Door of a toy car, right side, that also carries the front wheel and a robot's arm. It opens 8 degrees. Datum: its pivot, square to the floor; (outboard, forward), h above the floor; mm, shut.

- Pivot: 8 mm post, h 40.5 to 48.3, with a 13.4 cap below.
- Wheel: 48 across, 20 wide, inner face 20 outboard, axis 9 forward at h 26. It turns on a headed 3 mm pin, 20 long, knurled at its tip, which ends 19.2 outboard. The wheel's hub starts at 26.2.
- Arm: two screw posts at (8, 11) and (8.5, -8.8), faces at h 44.2.
- The wing's 4.4 mm horn moves from (2.3, -17.5) to (5, -15.8) and must open the door.
- A 5 mm spring, 14.8 inboard, pushes forward with 2.5 N. The shut stop is at forward 5, 13 to 17 inboard.
- Rear bodywork starts 112 behind; the cabin's edge is at h 52.
- Worst load: 8.3 N on the wheel.
- Painted; 150,000 a year.

The wheel decides the structure. With 8.3 N at the middle of the tyre, 11 mm from the well's wall, a 6.6 mm stub sees 8.3 x 11 / 27 = 3.4 MPa at its root. ABS carries that easily, so stub, well and door skin are one moulding. The pin is pressed into a blind 2.95 mm hole, 6.8 mm deep. The stub ends 0.2 mm short of the wheel's hub.

The well's wall is 1.6 mm thick, stiffened by a roof that ties it to the pivot plate. That plate is 4 mm thick, with a hub 7.6 mm long and an 8.2 mm bore. From its edges project a 4 mm finger for the wing's horn and a tab that takes the spring and meets the stop.

The arm's screws pass 2.6 mm holes, with their heads sunk to leave 2 mm of plate. The outer skin is 2 mm thick and ends at h 50.4, below the cabin's edge.

The part in CadQuery (millimetres):

```python
"""Right door, drawn shut. Its pivot stands at x = -33, z = 205; -x is outboard, +z forward, and +y up from the floor at y = -106.

The numbers below are for the left door, at +x, which is mirrored at the end.
"""

import math
import cadquery as cq

WALL, CAR_WALL, DRAFT = 1.6, 2.0, 1.0  # walls of the figure and the inner pieces, and of the car's shells
ROOT_R = 0.7  # in the inside corners of the mouldings, where walls, ribs and bosses meet
WIDE_PLAY = 0.2
PRESS = 0.05
WHEEL_D = 48
LIFT = (-47, 59)
FLOOR = LIFT[0] - LIFT[1]  # y of the plane that is the floor once the car is shut
FRONT_CLEAR = 2  # under the front tyres, which don't steer: the car runs on its rear wheels and the caster
FRONT_AXLE = (FLOOR + WHEEL_D / 2 + FRONT_CLEAR, 214)
WING_PIVOT, WING_OPEN = (42, 180), 18
DOOR_PIVOT, DOOR_OPEN = (33, 205), 8
CLEAR = 2.6
WELL = 5.0
SHAFT_D = 3
FRONT_PIN_L = 20
LEAD_IN = 0.5
ARM_SCREWS = [(39.4, 217), (42.6, 197.5)]
LEVERS = (-61.8, -57.8)
HUB_FACE = -65.4
SHUT_SPRING = (0.4, 5, 24, 40, 17)
SHUT_SPRING_X, SPRING_ROOM, SPRING_NOTCH = 18.2, 0.6, 1.5
WING_TIP = (12, 175.2)
WING_TIP_D = 6
WING_HORN, HORN_D, FINGER_D, FINGER_ANGLE = (35.3, 187.5), 4.4, 4, 33
DOOR_TAB = (13.4, 210)
DOOR_PLATE = [(28, 199), (37.8, 191.2), (41.6, 190), (51.4, 191.4), (51.4, 222), (37, 222, 3), (28, 210)]
PIVOT_D = 8
CAP_D = 13.4
RIM_HEIGHT = 9
DOOR = [(93.6, 69), (100, 70.6), (112, 71.6), (145, 70.2), (170, 70.2), (196, 71.3)]
DOOR_TOP, WELL_WALL, WELL_LEAN, WELL_R = 50.4, (50.6, 52.2), 0.4, (1.5, 1)
DOOR_EDGE = [(55.9, 90), (58.2, 123, 60), (58.2, 133, 60), (62.4, 174, 8), (59.6, 188), (59.6, 200)]
DOOR_GUSSET = [(44.6, 191), (49.4, 188.2), (53, 186.6), (68.4, 186.6), (68.4, 190), (52.2, 197.4), (44.6, 197.4)]  # the roof of the wheel well
DOOR_LIP = [(DOOR_TOP - 1, 120), (DOOR_TOP - 10, 158), (DOOR_TOP - 10, 187), (DOOR_TOP - 1, 187)]  # (height, z) of the stiffening lip under that edge
DOOR_TAIL = [(0, 116.4), (RIM_HEIGHT + 3, 115.6), (19, 111.6, 2), (24, 107), (37, 95.3, 6), (60, 93.8)]  # (height, z)
TAIL_FLANGE, TAIL_VENT, DOOR_RIBS = 64.6, (66.6, 110, 5.6), (128, 172)  # inner x of the flange; inner x, z and size of the vent in it; z of the ribs under the top
DOOR_ARCH = [(0, 199.4), (RIM_HEIGHT, 193), (22, 187.8, 20), (60, 187.4)]  # (height, z)
WHEEL_X = 53
FRONT_TYRE_W = 20
STUB_X, FRONT_PIN_SEAT = WHEEL_X + 6, FRONT_TYRE_W - 0.8


def point(axis, p, q, h):
    """The place h along an axis, and (p, q) on the two others in the order x, y, z."""
    return cq.Vector(*{"x": (h, p, q), "y": (p, h, q), "z": (p, q, h)}[axis])


def polar(centre, radius, degrees):
    return centre[0] + radius * math.cos(math.radians(degrees)), centre[1] + radius * math.sin(math.radians(degrees))


def turns(corners, inset=0):
    """For each corner of an outline that is drawn in by inset: its tip, the ways in and out, and the angle between them."""
    flat = [cq.Vector(c[0], c[1], 0) for c in corners]
    hand = math.copysign(1, sum(a.cross(b).z for a, b in zip(flat, flat[1:] + flat[:1])))
    for before, here, after in zip(flat[-1:] + flat, flat, flat[1:] + flat[:1]):
        come, go = (here - before).normalized(), (after - here).normalized()
        tip = here + cq.Vector(0, 0, hand).cross(come + go) * (inset / (1 + come.dot(go)))
        yield tip, come, go, math.atan2(come.cross(go).z, come.dot(go)) * hand


def outline(corners, axis, h, inset=0):
    """A wire through corners (p, q) or (p, q, radius), drawn in by inset."""
    stops = []
    for corner, (tip, come, go, turn) in zip(corners, turns(corners, inset)):
        radius = corner[2] - math.copysign(1, turn) * inset if corner[2:] and corner[2] else 0
        stop = [tip]
        if radius > 0.05:
            leg, bulge = radius * math.tan(abs(turn) / 2), radius / math.cos(turn / 2) - radius
            stop = [tip - come * leg, tip + (go - come).normalized() * bulge, tip + go * leg]
        stops.append([point(axis, v.x, v.y, h) for v in stop])
    edges = []
    for a, b in zip(stops, stops[1:] + stops[:1]):
        if len(a) == 3:
            edges.append(cq.Edge.makeThreePointArc(*a))
        if (a[-1] - b[0]).Length > 1e-4:
            edges.append(cq.Edge.makeLine(a[-1], b[0]))
    return cq.Wire.assembleEdges(edges)


def prism(corners, axis, a, b, draft=DRAFT, inset=0):
    """An outline extruded along an axis from a to b. It has its size at a, and narrows by the draft."""
    start = outline(corners, axis, a, inset)
    if draft:
        end = outline(corners, axis, b, inset + abs(b - a) * math.tan(math.radians(draft)))
        return cq.Workplane(obj=cq.Solid.makeLoft([start, end], True))
    return cq.Workplane(obj=cq.Solid.extrudeLinear(start, [], point(axis, 0, 0, b - a)))


def block(p0, p1, q0, q1, axis, a, b, draft=DRAFT, r=0):
    return prism([(p0, q0, r), (p1, q0, r), (p1, q1, r), (p0, q1, r)], axis, a, b, draft)


def post(at, d, axis, a, b, draft=DRAFT / 2):
    """A round boss, pin or hole, d across at a."""
    base, way, high = point(axis, *at, a), point(axis, 0, 0, b - a), abs(b - a)
    if draft:
        return cq.Workplane(obj=cq.Solid.makeCone(d / 2, d / 2 - high * math.tan(math.radians(draft)), high, base, way))
    return cq.Workplane(obj=cq.Solid.makeCylinder(d / 2, high, base, way))


def bore(at, d, axis, a, b):
    return post(at, d, axis, a, b, 0)


def even(rows, count=300):
    """Rows at even steps, on curves that pass through the given ones and never overshoot them."""
    steps = [math.hypot(b[0] - a[0], max(abs(v - u) for u, v in zip(a[1:], b[1:]))) for a, b in zip(rows, rows[1:])]
    rates = [[(v - u) / h for u, v in zip(a, b)] for a, b, h in zip(rows, rows[1:], steps)]
    slopes = [rates[0], *([2 * p * q / (p + q) if p * q > 0 else 0 for p, q in zip(a, b)] for a, b in zip(rates, rates[1:])), rates[-1]]
    out = []
    for i in range(count + 1):
        s, k = i * sum(steps) / count, 0
        while k < len(steps) - 1 and s > steps[k]:
            s, k = s - steps[k], k + 1
        t, h = s / steps[k], steps[k]
        out.append([(1 + 2 * t) * (1 - t) ** 2 * a + t * (1 - t) ** 2 * h * p + t * t * (3 - 2 * t) * b + t * t * (t - 1) * h * q
                    for a, b, p, q in zip(rows[k], rows[k + 1], slopes[k], slopes[k + 1])])
    return out


def arch(net):
    """The even cubic spline that has net as its control points."""
    spans, knots = len(net) - 3, []
    for k in range(spans + 1):
        low2, low, high, high2 = max(k - 2, 0), max(k - 1, 0), min(k + 1, spans), min(k + 2, spans)
        left = net[k] + (net[k + 1] - net[k]) * ((k - low2) / (high - low2))
        right = net[k + 1] + (net[k + 2] - net[k + 1]) * ((k - low) / (high2 - low))
        knots.append(left + (right - left) * ((k - low) / (high - low)))
    ends = [(net[1] - net[0]) * 3, (net[-1] - net[-2]) * 3]
    return cq.Edge.makeSpline(knots, tangents=ends, parameters=[float(k) for k in range(spans + 1)], scale=False)


def skin(rows, section, wall=0, past=0, count=18):
    """A smooth solid through rows; section turns a row into the control points of an arch, which a straight line closes.

    With wall it is the room inside such a shell, and runs out past the rim.
    past lengthens it at the ends.
    """
    fine = even(rows)
    wires = []
    for i in range(count + 1):
        k = round(i * (len(fine) - 1) / count)
        station = fine[k][0] + (-past if i == 0 else past if i == count else 0)
        net, before, after = (section(*r) for r in ([station, *fine[k][1:]], fine[max(k - 5, 0)], fine[min(k + 5, len(fine) - 1)]))
        if wall:
            net = drawn_in(net, [b - a for a, b in zip(before, after)], wall)
        curve = arch(net)
        wires.append(cq.Wire.assembleEdges([curve, cq.Edge.makeLine(net[-1], net[0])]))
    return cq.Workplane(obj=cq.Solid.makeLoft(wires))


def drawn_in(net, along, wall):
    """A section's control points moved inward in their plane, further where the surface slopes, so that the wall stays even."""
    normal = cq.Vector(0, 0, 0)
    for a, b in zip(net, net[1:]):
        normal = normal + (a - net[0]).cross(b - net[0])
    normal = normal.normalized()
    ways, out = [(b - a).normalized() for a, b in zip(net, net[1:])], []
    for here, run, come, go in zip(net, along, ways[:1] + ways, ways + ways[-1:]):
        inward = normal.cross(come + go) * (1 / (1 + come.dot(go)))
        out.append(here + inward * (wall * min(math.hypot(1, run.dot(inward.normalized()) / run.dot(normal)), 2.2)))
    past, across = 0.6 + abs(wall) / 2, (net[-1] - net[0]).normalized().cross(normal)
    out[0], out[-1] = out[0] - ways[0] * past, out[-1] + ways[-1] * past
    out[-1] = out[-1] + across * (out[0] - out[-1]).dot(across)
    return out


def swung(at, pivot, degrees):
    """Where a point goes when it turns about a pivot, from the first coordinate toward the second."""
    x, y = at[0] - pivot[0], at[1] - pivot[1]
    c, s = math.cos(math.radians(degrees)), math.sin(math.radians(degrees))
    return pivot[0] + x * c - y * s, pivot[1] + x * s + y * c


def wing_open(at, way=1):
    return swung(at, WING_PIVOT, -way * WING_OPEN)


def door_open(at, way=1):
    return swung(at, DOOR_PIVOT, way * DOOR_OPEN)


def lever_faces():
    """z of the lower and the upper face of a wing's lever, and of the lower face of a door's tab, when the figure stands."""
    z = wing_open(WING_TIP)[1]
    return z - WING_TIP_D / 2, z + WING_TIP_D / 2, z + WING_TIP_D / 2 + SHUT_SPRING[-1] - 2 * SPRING_NOTCH


def spring_notch():
    """The room for a shutting spring in lever and tab, as they stand open."""
    half, (_, low, high) = SHUT_SPRING[1] / 2 + SPRING_ROOM, lever_faces()
    return [(SHUT_SPRING_X + x, z) for x, z in ((-half, low - SPRING_NOTCH), (half, low - SPRING_NOTCH), (half, high + SPRING_NOTCH), (-half, high + SPRING_NOTCH))]


def door_finger():
    """The centre of the door's finger, which lies on the wing's horn."""
    return door_open(polar(wing_open(WING_HORN), (HORN_D + FINGER_D) / 2, FINGER_ANGLE), -1)


def pivot_bore(at):
    """The bore of a wing's or door's hub, with a lead-in."""
    return [post(at, PIVOT_D + WIDE_PLAY, "y", LEVERS[1], HUB_FACE, 0.55), post(at, PIVOT_D + WIDE_PLAY + 2 * LEAD_IN, "y", LEVERS[1], LEVERS[1] - LEAD_IN - 0.1, 45)]


def upright(profile):
    """A side view (height, z) of the shut car, as (y, z)."""
    return [(FLOOR + c[0], *c[1:]) for c in profile]


def door_section(z, flank):
    side = [(flank, RIM_HEIGHT), (flank - 0.4, 28), (flank - 1, DOOR_TOP - 7), (flank - 3.5, DOOR_TOP), (60, DOOR_TOP), (52, DOOR_TOP), (44, DOOR_TOP), (42, 40), (41, RIM_HEIGHT)]
    return [cq.Vector(x, FLOOR + h, z) for x, h in side]


def door_body(wall=0):
    return skin(DOOR, door_section, wall, 1 if wall > 0 else 0, 10)


def door_tail(gain=0):
    return prism(upright([*DOOR_TAIL, (60, 80), (0, 80)]), "x", 30, 100, 0, -gain)


def door_vent():
    x, z, size = TAIL_VENT
    slot = block(x, 80 + size / 2, z - size / 2, z + size / 2, "y", FLOOR, FLOOR + DOOR_TOP, 0, size / 2 - 0.01)
    return door_tail(0.6).intersect(slot)


def door_arch(gain=0):
    return prism(upright([*DOOR_ARCH, (60, 240), (0, 240)]), "x", 30, 100, -0.6, 0.4 - gain)


def well_coves(gusset, roof):
    """The radii between the wall, the back and the roof of a front wheel's well."""
    (front, back), base, wall = LEVERS, FLOOR + RIM_HEIGHT, WELL_WALL[1]
    low = base - 5  # the well runs on below the rim, so that the radii pass the bend in its back at full length
    foot = wall + WELL_LEAN * (base - low) / (back - base)
    well = door_arch().intersect(prism([(wall - WELL_LEAN, back), (foot, low), (70, low), (70, back)], "z", 180, 200, 0)).cut(roof)
    room = well.edges("|Z").edges(cq.selectors.NearestToPointSelector((wall, front, 195))).fillet(WELL_R[0])
    # the edges of the back, along the wall and the roof
    back_edges = [e for e in room.edges().vals() if e.BoundingBox().zmax < 199 and (e.Center().x < wall + 2 or e.Center().y > front)]
    room = room.newObject(back_edges).fillet(WELL_R[1])
    return well.cut(room).intersect(gusset.union(prism(DOOR_GUSSET, "y", front + 0.6, base, -DRAFT)))


def stub_wall():
    """The inner wall of the wheel well, with the stub for the front wheel."""
    back, base, (y, z) = LEVERS[1], FLOOR + RIM_HEIGHT, FRONT_AXLE
    wall = prism(
        [(WELL_WALL[0] - WELL_LEAN, back), (WELL_WALL[1] - WELL_LEAN, back), (WELL_WALL[1], base), (WELL_WALL[0], base)], "z", 180, 230, 0
    ).intersect(block(40, 60, 187.2, 223.4, "y", back, base, 0.6))
    root = cq.selectors.BoxSelector((WELL_WALL[1] - 1, y - 4, z - 4), (WELL_WALL[1] + 1, y + 4, z + 4), boundingbox=True)
    return wall.union(post(FRONT_AXLE, 6.6, "x", WELL_WALL[0] + 0.6, STUB_X), clean=False).edges(root).fillet(ROOT_R)


def front_pin_seat():
    """A blind hole with a lead-in; the pin is pressed down to its floor."""
    return [bore(FRONT_AXLE, SHAFT_D - PRESS, "x", WHEEL_X + FRONT_PIN_SEAT - FRONT_PIN_L, STUB_X), post(FRONT_AXLE, SHAFT_D + 2 * LEAD_IN, "x", STUB_X, STUB_X - LEAD_IN - 0.1, 45)]


def make_left_door():
    """Door and sill, the wheel well with the stub for the front wheel, and the plate that turns on the frame, with its finger and its tab for the spring."""
    (front, back), (tip, tab), arm_screws = LEVERS, DOOR_TAB, [door_open(at, -1) for at in ARM_SCREWS]
    base, top, opening = FLOOR + RIM_HEIGHT, FLOOR + DOOR_TOP, [*DOOR_EDGE, (30, 200), (30, 90)]
    gusset = prism(DOOR_GUSSET, "y", front + 0.6, back - 0.05)
    roof = prism([(40, front), (WELL_WALL[0] + 0.5, front + 0.6), (70, front + 1.6), (70, 0), (40, 0)], "z", 180, 210, 0)
    inner = door_body(CAR_WALL / 2)

    door = (
        door_body()
        .union(prism([(69, 116), (73.4, 116), (72.2, 150), (72, 188), (69, 188)], "y", base, base + 2.4, 8))  # sill
        .cut(door_body(CAR_WALL))
        .union(prism(opening, "y", top, base, 0.6, -1.8).intersect(prism(upright(DOOR_LIP), "x", 50, 68, 0)))
        .union(door_tail(WALL + 0.2).intersect(block(TAIL_FLANGE, 80, 90, 120, "y", base, top, 0)).intersect(inner))
    )
    for z in DOOR_RIBS:
        door = door.union(prism([(63.4, top - 1), (70.4, top - 14), (70.4, top - 1)], "z", z - 0.6, z + 0.6, 0).intersect(inner))
    door = door.cut(prism(opening, "y", top + 1, base - 1, -0.6)).cut(door_tail()).cut(door_vent())

    # the back of the wheel well
    well_back = door_arch(1.8).intersect(block(WELL_WALL[0] + 0.5, 80, 180, 200, "y", base, FLOOR + DOOR_TOP - 1.2, -0.6)).intersect(inner)
    door = (
        door.union(well_back)
        .cut(door_arch())
        .union(stub_wall())
        .union(prism(DOOR_PLATE, "y", back, front, 0.55))
        .union(post(DOOR_PIVOT, CAP_D, "y", back, HUB_FACE))
        .union(post(door_finger(), FINGER_D, "y", back, front, 0.55))
        .union(prism([*(door_open((x, lever_faces()[2]), -1) for x in (tip, DOOR_PIVOT[0])), (DOOR_PIVOT[0], tab), (tip + 0.6, tab)], "y", back, front, 0.55))
        .union(gusset.intersect(roof))
        .union(well_coves(gusset, roof))
    )

    holes = [*pivot_bore(DOOR_PIVOT), prism([door_open(c, -1) for c in spring_notch()], "y", back, front, -0.55)]
    for at in arm_screws:
        holes += [bore(at, CLEAR, "y", front, back), post(at, WELL, "y", front + CAR_WALL, back, -DRAFT)]
    for hole in holes + front_pin_seat():
        door = door.cut(hole)
    return door


piece = make_left_door()

result = piece.mirror("YZ")
```
